- Closes the top and back of a log splitter's moving carriage, so hands and splinters stay out of the space behind its push plate.
- Datum: x forward from the cylinder's rear cover, z up from the cylinder's axis, y from the middle.
- Below: a steel sole, top at z = 56, from x = 6 to 66.
- In front: the push plate's back, at x = 97.9 where z = 125. Its top edge is at z = 129.
- At the sides: two steel cheeks, from y = 43 to 51 each way. Their upper edges will be cut to follow this piece.
- Fixed rails stand at y = 53.5 on both sides.
- Takes knocks from logs, none of the splitting force. Travels 370 mm, outdoors.
- 30,000 a year.

Only knocks reach this piece, so 3 mm S235 sheet is enough, and it welds readily to the carriage.

It is a plain strip, 102 mm wide, cropped to length and bent twice. That width covers both cheeks to their outer faces and leaves 2.5 mm to each rail.

The back stands upright on the sole with its inner face at x = 22. At z = 106 it turns forward through 90°, runs level to x = 48, then rises at 21° to meet the push plate's back just under its top edge. Both bends have a 14 mm inside radius, so the cheeks' edges can follow them in smooth curves for the weld.

There are no holes or flanges, so the strip gives almost no scrap. It is powder-coated with the rest of the carriage after welding.

The model, in OpenSCAD:

```openscad
// Hood.

$fn = 96;

CHEEK_Y = 43;
CHEEK_T = 8;
SOLE_Z = 46;
SOLE_T = 10;
HOOD = [[22, SOLE_Z + SOLE_T], [22, 106], [48, 106], [97.5, 125]];  // its inside; the back stands on the sole and is flat
HOOD_T = 3;
HOOD_R = 14;

slope = atan2(HOOD[3].y - HOOD[2].y, HOOD[3].x - HOOD[2].x);

// the bends: HOOD_R on the inside of each, HOOD_R + HOOD_T on the outside
back_bend = HOOD[1] + [HOOD_R, -HOOD_R];
front_bend = HOOD[2] + (HOOD_R + HOOD_T) * [-tan(slope / 2), 1];

// points on an arc about c, from angle a to angle b
function arc(c, r, a, b) =
    let (n = ceil($fn * abs(b - a) / 360))
    [for (i = [0 : n]) c + r * [cos(a + (b - a) * i / n), sin(a + (b - a) * i / n)]];

module hood_profile() {
    polygon(concat(
        // the inside of the sheet, from the back to the front edge
        [HOOD[0]],
        arc(back_bend, HOOD_R, 180, 90),
        arc(front_bend, HOOD_R + HOOD_T, 270, 270 + slope),
        [HOOD[3]],
        // the outside of the sheet, from the front edge to the back
        [HOOD[3] + HOOD_T * [-sin(slope), cos(slope)]],
        arc(front_bend, HOOD_R, 270 + slope, 270),
        arc(back_bend, HOOD_R + HOOD_T, 90, 180),
        [HOOD[0] - [HOOD_T, 0]]
    ));
}

module hood() {
    rotate([90, 0, 0])
        linear_extrude(height = 2 * (CHEEK_Y + CHEEK_T), center = true)
            hood_profile();
}

hood();
```
